- Carries one hub motor of a delivery robot and slides up and down with it, 12 mm each way.
- Datum: the motor's axle, level, at mid travel. It is 15 mm round with two flats 13 mm apart, facing up and down. A steel clamp plate below it has two 6.6 mm holes, 34 mm apart fore and aft.
- Two upright posts, 12.7 mm, stand 50 mm before and behind the axle. Ball bushings, 22.23 mm across and 60.3 mm long, run on them and are bonded into the arm.
- A coil spring, 28 mm across, surrounds each bushing and presses down at 19.1 mm above the axle. Rubber stops, 22 mm across, wait 18.3 mm below it.
- A stiffer polyurethane spring, 19 mm across, just touches the top of each bushing, 57 mm above the axle. It takes most of the load over a sill, and a cap's rim stops the bushing after 12 mm.
- The wheel's middle is 48 mm outboard of the posts, its tyre 25 mm.
- Load: 700 N upward at the wheel over a sill, and 9 N m of motor torque.
- 4,000 a year.

Alignment matters more than strength here: both bushings must stand parallel and square to the axle. I saw the arm from 31.75 × 25.4 mm aluminium flat bar, 132 mm long, and mill it from two sides.

From above, two 22.3 mm bores, 100 mm apart, go down to a 3 mm shoulder with a 14 mm hole for the post. The shoulder sets the bushing's height and bears the push of the polyurethane spring, at most 350 N, and the flat top round the bore is the coil spring's seat. The underside of each end meets the rubber stop after 12 mm.

From below, a slot 15.1 mm wide and 12.8 mm deep takes the axle. The flats are 13 mm apart, so the clamp plate bears on the axle 0.2 mm before it would touch the arm, and the grip holds the motor's torque. Two M6 threads flank the slot.

Over the slot 12.6 mm of metal remains. At 700 N it bends with 17.5 N m, about 21 MPa. The wheel's 48 mm offset also twists it, with 16.8 N m a side and about 13 MPa.

The part in CadQuery (millimetres):

```python
"""Suspension arm. A cross arm: the axle is clamped under its middle, and a ball bushing stands in each end.

The origin is the middle of the bar, 6.4 mm above the axle's centre; y runs fore and aft, z up.
"""

import cadquery as cq

SIDES = (1, -1)  # the two ends of the arm, along y
AXLE_D = 15
AXLE_SEAT = 12.8
ARM_W = 31.75
ARM_H = 25.4
ARM_L = 132
LEAD_IN, CAP_PITCH, AXLE_SLOT = 0.5, 34, AXLE_D + 0.1
POST_Y = 50
POST_HOLE = 14
BUSH_BORE = 22.3
BUSH_FLOOR = 3

axle_slot = cq.Workplane("XY", origin=(0, 0, -ARM_H / 2)).box(ARM_W, AXLE_SLOT, 2 * AXLE_SEAT)

arm = (
    cq.Workplane("XY")
    .box(ARM_W, ARM_L, ARM_H)
    .faces(">Z")
    .workplane()
    .pushPoints([(0, k * POST_Y) for k in SIDES])
    .cboreHole(POST_HOLE, BUSH_BORE, ARM_H - BUSH_FLOOR)
    .faces(">Z")
    .edges("%CIRCLE")
    .chamfer(LEAD_IN)
    .cut(axle_slot)
    .faces(">Z")
    .workplane()
    .pushPoints([(0, k * CAP_PITCH / 2) for k in SIDES])
    .hole(6)
)

result = arm
```
